- A wall that parts a cabinet's cool bay from its hot bay and carries three fans.
- Datum: on its front face, midway between the posts and between the rails; x right, z up.
- Frame: post faces at x ±379, 1800 between rails, a millimetre or two out after welding. M5 threads lie 19 behind the datum face at z ±170, ±414, ±754; on the right also M6 earth-lead threads at 454, −130, −714.
- Fans: 6.8 kg each, at z 0 and ±584; ring 410, M6 bolts on a 440 square. Two steel rails behind each fan take its nuts.
- Per fan, from its centre: M5 runner screws at x ±258, 267 below, 70 N each; 4.2 tapping screws for an air switch at x 305, 171 and 273 below.
- Cables: 60 holes at (−335, 292) and (180, ±292).
- 60 a year.

The wall is one sheet of DC01, 1.5 thick, laser cut so that every hole comes from one setting. The rails behind the fans stiffen it, so the sheet itself can stay thin.

Both sides fold back 32 to meet the posts. The screws lie 19 behind the face, which leaves 9 of metal behind an 8 mm hole. Those holes give M5 screws 1.5 of float each way. The wall is 756 wide between posts 758 apart; the missing 2 is on the left, where a picked shim takes up the frame's error. At 1796 high it clears each rail by 2.

The fan openings are 412 for a ring of 410. Fans, runners, rails and the wall itself weigh roughly 780 N, or about 65 N on each of twelve side screws. The wall is powder coated, with the seats of bolts and earth lugs left bare for contact.

The model, in build123d:

```python
"""Bulkhead, modelled lying flat: y here is the brief's z, up, and z here points out of the front face."""

from itertools import pairwise
from build123d import *

RIGHT = Vector(1, 0, 0)
UP = Vector(0, 0, 1)
LEFT = Vector(-1, 0, 0)


def both(v):
    return [-v, v]


def grid(us, vs):
    return [(u, v) for v in vs for u in us]


def row(count, pitch, middle=0):
    return [middle + (k - (count - 1) / 2) * pitch for k in range(count)]


SKIN = 1.5
PLATE = 2
CLEAR = {3: 3.4, 4: 4.5, 5: 5.5, 6: 6.6, 8: 9, 10: 11, 12: 13.5}
FLOAT_HOLE = 8  # for M5 screws into the welded frame, under a flange or washer: 1.5 of float each way
PILOT = {4.2: 3.3, 4.8: 3.8}
BIG_PASS = 60
WIDTH = 850
HEIGHT = 1900
BASE = 140
TUBE = 50
TUBE_R = 4
MID = BASE + HEIGHT / 2
POST_X = (WIDTH - TUBE) / 2
OPEN_W = WIDTH - 2 * TUBE
OPEN_H = HEIGHT - 2 * TUBE
TIER = 584
TIERS, TIER_ZS, TIER_GAPS = row(3, TIER), row(3, TIER, MID), row(2, TIER, MID)
BEARER = 30
UPRIGHT_X = OPEN_W / 2 + TUBE_R
SHIM_T = 2
GAP = 2
PANEL_H = OPEN_H - 2 * GAP
BULKHEAD_Y, BULKHEAD_FOLD, BULKHEAD_BOLT_Y = -80, 32, -61
BULKHEAD_BOLTS = [z + dz for z in TIER_ZS for dz in both(170)]
FAN_RING = 410
FAN_BOLT_AT = 220
FAN_BOLTS = grid(both(FAN_BOLT_AT), both(FAN_BOLT_AT))
AIR_X = 305
AIR_Z = -222
AIR_EARS = both(51)
BAY_X = 335
BULKHEAD_PASSES = [(-BAY_X, TIER_GAPS[1]), (180, TIER_GAPS[0]), (180, TIER_GAPS[1])]  # step leads, returns, thermostats
CASSETTE_Z = 250
BEARER_DROP = CASSETTE_Z + PLATE + BEARER / 2
RUNNER_X = 258
BOND_DROP = 130


def bend_radius(t):
    """Inside: one punch folds all the sheet, and bars bend on their thickness."""
    return max(t, PLATE)


def setback(t):
    return bend_radius(t) + t


def around(centres, offsets):
    return [(x + dx, z + dz) for x, z in centres for dx, dz in offsets]


def about(level, spots):
    """Places on an upright face, measured from a height."""
    return [(x, z - level) for x, z in spots]


FANS = grid([0], TIER_ZS)
RUNNER_SCREWS = around(FANS, grid(both(RUNNER_X), [-BEARER_DROP]))
AIR_SCREWS = around(FANS, [(AIR_X, AIR_Z + dz) for dz in AIR_EARS])
CUT, MIDDLE = Mode.SUBTRACT, ((0, 0),)


def pull(sketch, plane, start, end, mode):
    """Extrudes a sketch between two levels over a plane, into the part that is being built."""
    extrude(plane.offset(min(start, end)) * sketch.sketch, abs(end - start), dir=plane.z_dir, mode=mode)


def slab(w, h, start, end, at=MIDDLE, r=0, mode=Mode.ADD, plane=Plane.XY):
    """An extruded rectangle at each spot, with corners of radius r."""
    with BuildSketch() as sketch:
        with Locations(*at):
            RectangleRounded(w, h, r) if r else Rectangle(w, h)
    pull(sketch, plane, start, end, mode)


def disc(d, start, end, at=MIDDLE, mode=Mode.ADD, plane=Plane.XY):
    with BuildSketch() as sketch:
        with Locations(*at):
            Circle(d / 2)
    pull(sketch, plane, start, end, mode)


def outline(corners):
    """A polygon; a third number rounds that corner."""
    with BuildSketch() as sketch:
        Polygon(*[corner[:2] for corner in corners], align=None)
        for u, v, r in (corner for corner in corners if len(corner) == 3):
            fillet(sketch.vertices().sort_by_distance((u, v, 0))[0], r)
    return sketch


def prism(corners, start, end, mode=Mode.ADD, plane=Plane.XY):
    pull(outline(corners), plane, start, end, mode)


def holes(d, at=MIDDLE, start=-10, end=10, plane=Plane.XY):
    disc(d, start, end, at, CUT, plane)


def strip(path, t, start, end, plane=Plane.XZ):
    """Sheet that is folded square along this middle line."""
    points, r = [Vector(p) for p in path], bend_radius(t)
    lefts = [UP.cross(b - a).normalized() * t / 2 for a, b in pairwise(points)]
    sides = []
    for side in (1, -1):
        bends = [(*tuple(p + (a + b) * side)[:2], r if side * a.cross(b).Z > 0 else r + t) for p, (a, b) in zip(points[1:], pairwise(lefts))]
        sides += [tuple(points[0] + lefts[0] * side)[:2], *bends, tuple(points[-1] + lefts[-1] * side)[:2]][::side]
    prism(sides, start, end, plane=plane)


def flange(way, reach, length, depth, t, middle=(0, 0)):
    """Folds an edge of a sheet that lies under z = 0 down, or up if the depth is negative; reach is to the outer face."""
    strip([(reach - setback(t) - t, -t / 2), (reach - t / 2, -t / 2), (reach - t / 2, -depth)], t, *both(length / 2), Plane(middle, way, way.cross(UP)))


with BuildPart() as bulkhead:
    slab(2 * (UPRIGHT_X - setback(SKIN)) - SHIM_T, PANEL_H, -SKIN, 0, [(SHIM_T / 2, 0)])
    for way, reach in ((LEFT, UPRIGHT_X - SHIM_T), (RIGHT, UPRIGHT_X)):
        flange(way, reach, PANEL_H, BULKHEAD_FOLD, SKIN)
    for d, spots in ((FAN_RING + 2, FANS), (CLEAR[6], around(FANS, FAN_BOLTS)), (BIG_PASS, BULKHEAD_PASSES), (PILOT[4.2], AIR_SCREWS), (CLEAR[5], RUNNER_SCREWS)):
        holes(d, about(MID, spots))
    holes(FLOAT_HOLE, [(z - MID, BULKHEAD_Y - BULKHEAD_BOLT_Y) for z in BULKHEAD_BOLTS], *both(POST_X), Plane.YZ)
    holes(CLEAR[8], [(z - BOND_DROP, BULKHEAD_Y - BULKHEAD_BOLT_Y) for z in TIERS], 0, POST_X, Plane.YZ)

result = bulkhead.part
```
